- One half of the body of a duplex SC adapter. Two halves meet at the optical plane and are joined for life; their key slots must come out on the same side. 192,000 a year.
- Datum, mm: z outward from the optical plane; x across, y along the pair of ports.
- Plugs, IEC 61754-4: ports 7.45 x 9.05 at the mouth, 12.7 apart along y, mouth at z 13.7; key slot 2.1 wide, 7 deep, on one x side.
- Panel: window 9.9 x 26.4, face at z 1.5, M2 threads 30.7 apart along y; next adapter 15.5 away in x.
- Inside: a floating sleeve holder, base 7.4 x 23.7 x 1.2, needs 0.1 of end play. Its hooks, 5.2 wide, reach 4.25 either side of each port's centre in y and must spring outward.
- Load: 40 N as two plugs are pushed home. -25 to +45 °C.

The ports must keep their size for the plugs' keys, so I mould the shell in PBT with 30 % glass. The body, 9.4 x 25.8, enters the window with about 0.3 mm a side, and a 1.5 mm flange takes the push on the panel's face.

Each port is widened locally to 5.6 x 11, which gives the hooks 1.25 mm to open. The seat is 1.3 mm deep for a 1.2 mm base, so the holder floats.

One mould makes both halves. Each has two pegs at one end and two holes at the other, so a half turned over fits its mate, with the key slots on the same side. The pegs are 1.65 mm in 1.4 mm holes: ultrasound melts the excess into the joint. The long walls are about 0.9 mm, and a 0.5° draft leaves the ports their nominal size at the mouth.

The model, in CadQuery:

```python
"""Adapter shell. One of two like halves, with its weld face on z = 0."""

from math import radians, tan
import cadquery as cq

ADAPTER_SCREWS = 30.7
SHELL, SHELL_L, FLANGE_L, FLANGE_T, FLANGE_R, FLANGE_HOLE = (9.4, 25.8), 13.7, 34.7, 1.5, 1.5, 2.3
DUPLEX, PORT, KEY_W, KEY_L = 12.7, (7.45, 9.05), 2.1, 7
HOOK_ROOM, DRAFT, ROOT_R = (5.6, 11), 0.5, 0.3
PEG_AT, PEG_D, PEG_H, PEG_MELT = (2.9, 14.6), 1.4, 0.8, 0.25  # shear joints of the ultrasonic weld
BASE, BASE_T, FLOAT = (7.4, 23.7), 1.2, 0.1  # the sleeve holder floats in its seat
SIDES = (-1, 1)


def shell_hollow():
    """Two SC ports with room for the hooks to open, and the seat of the sleeve holder."""
    flare = 2 * SHELL_L * tan(radians(DRAFT))  # the ports have their standard size at the mouth
    seat = cq.Sketch().rect(PORT[0] + flare, BASE[1] + 4 * FLOAT).vertices().fillet(ROOT_R)
    hollow = cq.Workplane("XY").placeSketch(seat).extrude(BASE_T + FLOAT, taper=DRAFT)
    for w, h in (PORT, HOOK_ROOM):
        ports = (
            cq.Sketch()
            .rarray(1, DUPLEX, 1, 2)
            .rect(w + flare, h + flare)
            .reset()
            .vertices()
            .fillet(ROOT_R + flare / 2)
        )
        hollow = hollow.union(cq.Workplane("XY").placeSketch(ports).extrude(SHELL_L, taper=DRAFT))
    return hollow


shell = (
    cq.Workplane("XY")
    .rect(SHELL[0], FLANGE_L)
    .extrude(FLANGE_T)
    .edges("|Z")
    .fillet(FLANGE_R)
    .faces(">Z")
    .workplane()
    .rarray(1, ADAPTER_SCREWS, 1, 2)
    .hole(FLANGE_HOLE)
    .faces(">Z")
    .workplane()
    .rect(*SHELL)
    .extrude(SHELL_L - FLANGE_T, taper=DRAFT)
    .cut(shell_hollow())
)

keyways = (
    cq.Sketch()
    .push([(s * DUPLEX / 2, SHELL_L - KEY_L / 2) for s in SIDES])
    .trapezoid(KEY_W + 0.15, KEY_L, 89.4, angle=180)
    .reset()
    .vertices("<Y")
    .fillet(0.9)
)
shell = shell.cut(cq.Workplane("YZ").placeSketch(keyways).extrude(-SHELL[0]))

pegs = (  # oversize pegs melt into the other half's holes
    cq.Workplane("XY")
    .pushPoints([(s * PEG_AT[0], PEG_AT[1]) for s in SIDES])
    .circle((PEG_D + PEG_MELT) / 2)
    .extrude(-PEG_H)
)
peg_holes = (
    cq.Workplane("XY")
    .pushPoints([(s * PEG_AT[0], -PEG_AT[1]) for s in SIDES])
    .circle(PEG_D / 2)
    .extrude(PEG_H + PEG_MELT)
)
shell = shell.union(pegs).faces("<Z").edges().chamfer(PEG_MELT).cut(peg_holes)

result = shell
```
